- This plate carries every unit of a two-stage photoresist pump.
- Datum: centre of its top face, x lengthwise, front at -y.
- Room: a box 353.2 x 137.3 mm inside, whose M4 screws enter front and back at x ±71.5, z -3.
- On top: a 1.2 mm deck, with an open Ø33 hole at (0, -25.4) to be kept clear.
- Two pump bodies: Ø79.94 spigots at (±108, 0), four M4 each on Ø91, at 45°.
- Below: eight posts, ends Ø9.88, with M5 screws at x ±59 and ±157, y ±49. Each four carry a ball screw, square within 0.4 mrad; posts differ by 0.02, their lower seats by 0.01.
- M5 screws: handles (±163, ±58.5); tray spacers (±34.8, 9.4) and (±34.8, -60.2).
- M20 x 1.5 cable gland (-34, 55); M4 earth screw (15, 50).
- Loads: 880 N lifts each body against its posts; 130 N on one handle.
- 300 a year.

Each drive pulls its posts down while its pump body pulls up, so the plate closes the force loop, and it also sets how square the ball screws stand.

It is 6 mm 6061-T6. A laser cuts the outline, 352.2 x 136.7, which drops into the box with 0.5 mm at each end and 0.3 at each side. The spigot bores, Ø80, are milled.

At 880 N a post takes 220 N, 23.8 mm outside the nearest body screw. Even if only a strip 20 wide carried that, less its 4.5 hole, it would see 6 x 220 x 23.8 / (15.5 x 6²) = 56 MPa, about a fifth of yield. The thickness also leaves 1 mm on either side of the M4 threads in the edge.

The posts stand in seats 1.5 deep, cut with the top face held flat and alike within 0.01. The worst tilt is then (0.02 + 0.01 + 0.01) / 98 = 0.4 mrad.

The plate is anodised, with the earth screw's seat left bare.

The part in FreeCAD (millimetres):

```python
"""Chassis plate. z = 0 is its underside; the brief's datum, the top face, is at z = 6."""

import math

import FreeCAD as App
import Part
from FreeCAD import Vector

M4, M5 = (4, 0.7), (5, 0.8)
CLEAR = {M4: 4.5, M5: 5.5}
GLAND_THREAD = (20, 1.5)
BOX_W = 355.6
BOX_D = 139.7
BOX_T = 1.2
END_GAP, SIDE_GAP, DECK_R = 0.5, 0.3, 2  # room for the box's folds and welds
DECK_W, DECK_D = BOX_W - 2 * (BOX_T + END_GAP), BOX_D - 2 * (BOX_T + SIDE_GAP)
CHASSIS_T = 6
BOX_SCREW_X = 71.5
CENTRE_HOLE_D, CENTRE_Y, CENTRE_SQUARE = 33, -25.4, 69.6
GLAND_AT = Vector(-34, 55, 0)
EARTH_AT = Vector(15, 50, 0)
HANDLE_X = 163
HANDLE_SPAN = 117
STAGE_X = 108
POST_SQUARE = 98
SPIGOT_D, BODY_CIRCLE = 80, 91
BOX_TAP = 8
POINT = 0.3  # length of a 118 degree drill's point, in diameters
POST_D = 10
POST_SINK = 1.5


def square(side):
    return [Vector(i * side / 2, j * side / 2, 0) for i in (-1, 1) for j in (-1, 1)]


def circle(d, count, start=0):
    angles = [math.radians(start + i * 360 / count) for i in range(count)]
    return [Vector(d / 2 * math.cos(a), d / 2 * math.sin(a), 0) for a in angles]


FILTER, DISPENSE = Vector(-STAGE_X, 0, 0), Vector(STAGE_X, 0, 0)
STAGES = [FILTER, DISPENSE]
POSTS = [s + p for s in STAGES for p in square(POST_SQUARE)]
BODY_SCREWS = circle(BODY_CIRCLE, 4, 45)
SPACERS = [Vector(0, CENTRE_Y, 0) + p for p in square(CENTRE_SQUARE)]
HANDLE_SCREWS = [Vector(i * HANDLE_X, k * HANDLE_SPAN / 2, 0) for i in (-1, 1) for k in (-1, 1)]


def drilling(d, depth, at, way):
    """A blind hole from a point, along a unit vector, with the drill's point."""
    hole = Part.makeCylinder(d / 2, depth, at, way)
    return hole.fuse(Part.makeCone(d / 2, 0, POINT * d, at + way * depth, way))


def tapping(thread, depth, at, way):
    """A blind thread from a point, along a unit vector, drilled three pitches deeper."""
    d, pitch = thread
    hole = Part.makeCylinder(d / 2, depth, at, way)
    return hole.fuse(drilling(d - pitch, depth + 3 * pitch, at, way)).removeSplitter()


def holes(d, points, depth=CHASSIS_T):
    """Upright holes, up from z = 0."""
    return [Part.makeCylinder(d / 2, depth, p) for p in points]


deck = Part.makeBox(DECK_W, DECK_D, CHASSIS_T, Vector(-DECK_W / 2, -DECK_D / 2, 0))
corners = [e for e in deck.Edges if abs(e.CenterOfMass.z - CHASSIS_T / 2) < 0.01]
deck = deck.makeFillet(DECK_R, corners)

deck = deck.cut(
    holes(SPIGOT_D, STAGES)
    + holes(CLEAR[M4], [s + p for s in STAGES for p in BODY_SCREWS])
    + holes(CLEAR[M5], POSTS + SPACERS + HANDLE_SCREWS)
    + holes(CENTRE_HOLE_D, [Vector(0, CENTRE_Y, 0)])
    + holes(GLAND_THREAD[0], [GLAND_AT])
    + holes(M4[0], [EARTH_AT])
)
deck = deck.cut(holes(POST_D, POSTS, POST_SINK))
deck = deck.cut([
    tapping(M4, BOX_TAP, Vector(k * BOX_SCREW_X, side * DECK_D / 2, CHASSIS_T / 2), Vector(0, -side, 0))
    for side in (-1, 1)
    for k in (-1, 1)
])

result = deck.removeSplitter()
Part.show(result)
```
